Turns a valve's ball from a hand lever above. Heights are from the ball's centre, in mm.

- Ball: slot 10.2 wide, floor at 30, top of the ball at 38.
- Housing: 17 bore up to 49, then 20.5 across from 50.
- Gland, screwed in from above: 17 bore, underside at 54.8. A thrust ring, 1.5 thick and 20 across, goes under it.
- Lever: 14 square hole from 65.5 to 76.5, held by an M10 screw with a washer on the hub; the screw reaches 11.8 below the washer.
- The lever's sides must stand at 45° to the ball's slot.
- An O-ring of 13 × 2.5 seals the stem below 49.
- Up to 25 N m; water pushes it outward with 363 N, 545 at proof. It may never blow out.
- Salt water. 3,000 a year.

Torque, salt water and a running seal together call for stainless steel; 303 turns cleanly from bar, though it can pit if salt water isn't flushed off. The shaft is 16.9 mm, with 0.05 mm of room all round.

A 20 mm collar from 50.3 to 53.3 mm is trapped under the gland and thrust ring, so pressure can't drive the stem out. It leaves 0.3 mm of end float.

The tang is 10 mm thick and its tip sits at 30.8 mm, so even at the bottom of the float it clears the slot's floor by 0.5 mm.

The groove leaves the O-ring 2 mm inside the housing's bore, for a squeeze of a fifth. It leaves a 13 mm core. The tang is weaker in twist: as a 10 × 13.6 mm bar it sees 25,000 / (0.22 × 13.6 × 10²) = 84 MPa, which 303 bears.

The top is milled to a 13.95 mm square, turned 45° against the tang. It ends flush with the hub, so the screw pulls its washer against the stem. The M10 thread is 14.5 mm deep.

CAD program (CadQuery, mm):

```python
"""Middle stem. turn: the angle of the square against the tang."""

from math import radians, tan
import cadquery as cq

SWING = 90
BALL_R = 38
SLOT_Z = 30
TANG_W = 10
GROOVE_W = 3.15
GROOVE_DEPTH = 2
STEM_D = 17
STEM_GROOVE_Z = 44
STEM_COLLAR_D = 20
STEM_COLLAR_Z = 50
THRUST_Z = 53.3
STEM_PLAY, STEM_FLOAT = 0.1, 0.3  # across, packed with waterproof grease, and along
SQUARE = 14
SCREW_D = 10
SCREW_THREAD = 14.5
SCREW_DRILLED = 17
HUB_Z = 65.5
HUB_H = 11
STEM_TOP = HUB_Z + HUB_H  # flush, so that the screw's preload goes through the washer into the stem


def turned(outline):
    """A solid about z from its outline of (radius, height)."""
    return cq.Workplane("XZ").polyline(outline).close().revolve(360, (0, 0, 0), (0, 1, 0))


def tapped(d, pitch, depth, drilled):
    """A blind thread, downward from z = 0."""
    core = (d - pitch) / 2
    return turned([(0, 0), (d / 2, 0), (d / 2, -depth), (core, -depth), (core, -drilled), (0, -drilled - core * tan(radians(20)))])


STEM_R, STEM_TIP, TANG_TOP = (STEM_D - STEM_PLAY) / 2, SLOT_Z + 0.5 + STEM_FLOAT, BALL_R + 0.5 + STEM_FLOAT
turn = SWING / 2

groove, collar = STEM_D / 2 - GROOVE_DEPTH, STEM_COLLAR_D / 2
stem = turned([(0, STEM_TIP), (STEM_R - 0.5, STEM_TIP), (STEM_R, STEM_TIP + 0.5), (STEM_R, STEM_GROOVE_Z), (groove, STEM_GROOVE_Z),
               (groove, STEM_GROOVE_Z + GROOVE_W), (STEM_R, STEM_GROOVE_Z + GROOVE_W), (STEM_R, STEM_COLLAR_Z + STEM_FLOAT),
               (collar, STEM_COLLAR_Z + STEM_FLOAT), (collar, THRUST_Z), (STEM_R, THRUST_Z), (STEM_R, STEM_TOP - 0.5), (STEM_R - 0.5, STEM_TOP), (0, STEM_TOP)])

tang_sides = (
    cq.Workplane("XY", origin=(0, 0, STEM_TIP))
    .rarray(TANG_W + STEM_D, 1, 2, 1)
    .rect(STEM_D, 3 * STEM_D)
    .extrude(TANG_TOP - STEM_TIP)
)
square_sides = (
    cq.Workplane("XY", origin=(0, 0, HUB_Z))
    .transformed(rotate=(0, 0, turn))
    .circle(STEM_D)
    .rect(SQUARE - 0.05, SQUARE - 0.05)
    .extrude(HUB_H)
)
screw = tapped(SCREW_D, 1.5, SCREW_THREAD, SCREW_DRILLED).translate((0, 0, STEM_TOP))

result = stem.cut(tang_sides).cut(square_sides).cut(screw)
```
